At each driven knee of a finger-worn haptic ring, a hinge film of 0.05 mm lies on a metal seat. Design the cover that clamps the film there and gives it a clean edge to bend from.

Take x from the knee fold and y along it.
- The seat is 18 mm wide and ends at x = 5. At |y| > 5.8 it has a wall that rises 0.6 mm above the film's seat and ends at x = 1.7.
- The film must be free up to x = 1.7.
- Sheet adhesive bonds the film to the seat and to this part.
- Two M1.6 bolts pass at x = 3.3, y = ±7. Their nuts, 3.2 mm across flats, sit on this part.
- Each nut should also lie with one flat against the wall.

The drive's pull and the link's thrust go into the seat, so this part sees only the clamping of the bolts and the film's light pull. We need 60 a year.

The seat's wall and the bolts settle the outline: it starts at x = 1.7, butting against the wall, and runs to x = 5 at the full 18 mm width. The same straight edge is where the film starts to bend.

Thickness is the real choice. At 0.4 mm on the 0.05 mm film, the nuts sit 0.45 mm above the seat, so the 0.6 mm wall still overlaps them by 0.15 mm. A nut's chamfer can take up to (3.2 - 2.4) / 2 × tan 30° = 0.23 mm at the middle of a flat, so the wall may not reach the flat at all, and the plate as drawn misses that need. It must be 0.2 mm thick: the overlap is then 0.6 - 0.25 = 0.35 mm, which leaves at least 0.35 - 0.23 = 0.12 mm of flat against the wall. A spanner must still hold each nut while its bolt is tightened. A 0.8 mm plate would lift the nuts clear of the wall.

The nuts stand 14 mm apart and clamp the film only round the bolts: a 0.4 mm plate can't carry their pressure to the middle, where the film bends. There the sheet adhesive holds the film, and G10 laminate keeps the edge straight. It is milled from flat sheet, since a common cutting laser would char that edge. The two 1.8 mm holes take the bolts, and before that the pins on which the layers are stacked. The outer corners have a 1 mm radius.

The model, in CadQuery:

```python
"""Knee plate. It lies on the film, under the nuts, and butts against the seat's wall."""

import cadquery as cq

CLEAR_D = 1.8
PLATE_T = 0.4
LEG_W = 18
TIP_R = 1
TAB_L = 5
KNEE_BOLT_AT = 3.3
DRIVEN_PITCH = 14  # the bolts of the driven knees stand wider than those of the idle ones
KNEE_GAP = 1.7


def pair(x, pitch):
    return [(x, pitch / 2), (x, -pitch / 2)]


result = (
    cq.Workplane("XY")
    .box(TAB_L - KNEE_GAP, LEG_W, PLATE_T, centered=(False, True, False))
    .translate((KNEE_GAP, 0, 0))
    .edges("|Z and >X")
    .fillet(TIP_R)
    .cut(
        cq.Workplane("XY")
        .pushPoints(pair(KNEE_BOLT_AT, DRIVEN_PITCH))
        .circle(CLEAR_D / 2)
        .extrude(PLATE_T)
    )
)
```
